Between the nose and the raised middle of a robot's welded cover, a hood must close the top and carry a sensor plinth.

Distances are forward from the upright wall behind the hood, out from the middle, and up from the nose's shoulders.

- Nose: its top edge is level for 70 each side of the middle, at 310 forward and 36 up. It then falls straight to the shoulders, at 317 forward, 230 out and 0 up.
- Side sheets: their top edges run straight from the shoulders to 78 up at the wall, 230 out.
- Plinth: an open-bottomed box 150 long and 180 wide, centred 185 forward. Its foot is cut for one flat face, and it presses down with up to 300 N.
- Screws and cables inside the plinth must be reached from below.

Rain has to run off, and all seams must be tight. One per robot, 30 a year.

The borders are straight lines at different heights, so one flat sheet cannot meet them all. Three flat facets can: a middle one and two sides, with a shallow bend of about 13 degrees between them. I laser-cut and fold them from one blank of 2 mm 5052-H32, which leaves seams only at the borders, where the hood is welded to its neighbours.

The creases start at the nose's two upper corners, 70 mm out. I let them spread to 200 mm out at the rear wall, 84 mm up. At the plinth's front edge, 260 mm forward, they are then 91 mm out, so the 180 mm wide plinth just stands on the middle facet and needs only a straight cut at its foot.

Under the plinth there is an opening of 120 x 164 mm. The rim left inside its walls backs the weld. The middle facet falls 48 mm toward the nose, so rain runs off forward.

The model, in CadQuery:

```python
"""Hood. The front is -x and z is up: the wall behind the hood stands at x = -180, the middle is y = 0, and the nose's shoulders lie at z = 344."""

import math
import cadquery as cq

HULL_W = 230
SKIN = 2
RISER_X = -180
HOOD_REAR, NOSE_TOP, NOSE_CHIN = (200, 428), (-490, 70, 380), (-520, 75, 222)
NOSE_SHOULDER_Z = 344
PEDESTAL_X = -365
PEDESTAL_LONG = 150
PEDESTAL_W = 90


def x_at(p, q, z):
    """Where the line through p and q, each (x, ..., z), reaches the height z."""
    return p[0] + (q[0] - p[0]) * (z - p[-1]) / (q[-1] - p[-1])


def weld_back(metal, next_metal):
    """How far a facet is set back from a corner weld."""
    return SKIN * math.tan(metal.getAngle(next_metal) / 2) + 0.1


def inset(corners, backs):
    """The corners of a convex facet after each edge is set back by its own amount."""
    points = []
    for before, corner, after, back, next_back in zip(
        corners[-1:] + corners, corners, corners[1:] + corners[:1], backs[-1:] + backs, backs
    ):
        way, next_way = (corner - before).normalized(), (after - corner).normalized()
        points.append(corner + (next_way * back - way * next_back) * (1 / way.cross(next_way).Length))
    return points


def sheet(corners, metal):
    """Flat sheet on a facet of the skin; the metal lies toward `metal`."""
    outline = cq.Wire.makePolygon(corners, close=True)
    return cq.Workplane(obj=cq.Solid.extrudeLinear(outline, [], metal * SKIN))


HOOD_X = RISER_X - 0.5


def hood_z(x):
    return NOSE_TOP[2] + (HOOD_REAR[1] - NOSE_TOP[2]) * (x - NOSE_TOP[0]) / (HOOD_X - NOSE_TOP[0])


# The skin's corners on the +y side
crease_rear = cq.Vector(HOOD_X, *HOOD_REAR)
crease_front = cq.Vector(*NOSE_TOP)
shoulder = cq.Vector(x_at(NOSE_TOP, NOSE_CHIN, NOSE_SHOULDER_Z), HULL_W, NOSE_SHOULDER_Z)
normal = (crease_rear - shoulder).cross(crease_front - shoulder)
rear_z = NOSE_SHOULDER_Z - normal.x * (HOOD_X - shoulder.x) / normal.z

# The ways from the skin into the metal
way = (crease_front - crease_rear).normalized()
middle_metal = cq.Vector(0, -1, 0).cross(way).normalized()
side_metal = normal.normalized()
nose_metal = cq.Vector(NOSE_TOP[2] - NOSE_CHIN[2], 0, NOSE_CHIN[0] - NOSE_TOP[0]).normalized()
cover_metal = cq.Vector(0, -1, 0)

radius = SKIN
angle = middle_metal.getAngle(side_metal)
bend_back = (radius + SKIN) * math.tan(angle / 2)

middle = inset(
    [
        cq.Vector(HOOD_X, -HOOD_REAR[0], HOOD_REAR[1]),
        cq.Vector(NOSE_TOP[0], -NOSE_TOP[1], NOSE_TOP[2]),
        crease_front,
        crease_rear,
    ],
    [bend_back, weld_back(middle_metal, nose_metal), bend_back, 0],
)
side = inset(
    [crease_rear, crease_front, shoulder, cq.Vector(HOOD_X, HULL_W, rear_z)],
    [bend_back, weld_back(side_metal, nose_metal), weld_back(side_metal, cover_metal), 0],
)

# The bend runs from the middle facet's rear corner to the side facet's front corner
bend_length = (side[1] - middle[3]).dot(way)
bend = (
    cq.Workplane(cq.Plane(middle[3], way, way.cross(middle_metal)))
    .rect(bend_length, SKIN, centered=False)
    .revolve(math.degrees(angle), (0, radius + SKIN, 0), (1, radius + SKIN, 0))
)
flank = sheet(side, side_metal).union(bend, tol=1e-5)

# Opens the pedestal from below
slope = hood_z(1) - hood_z(0)
opening = (
    cq.Workplane(cq.Plane((PEDESTAL_X, 0, hood_z(PEDESTAL_X)), (1, 0, slope), (-slope, 0, 1)))
    .placeSketch(cq.Sketch().rect(PEDESTAL_LONG - 30, 2 * PEDESTAL_W - 16).vertices().fillet(10))
    .extrude(-SKIN)
)

result = (
    sheet(middle, middle_metal)
    .union(flank, tol=1e-5)
    .union(flank.mirror("XZ"), tol=1e-5)
    .cut(opening)
)
```
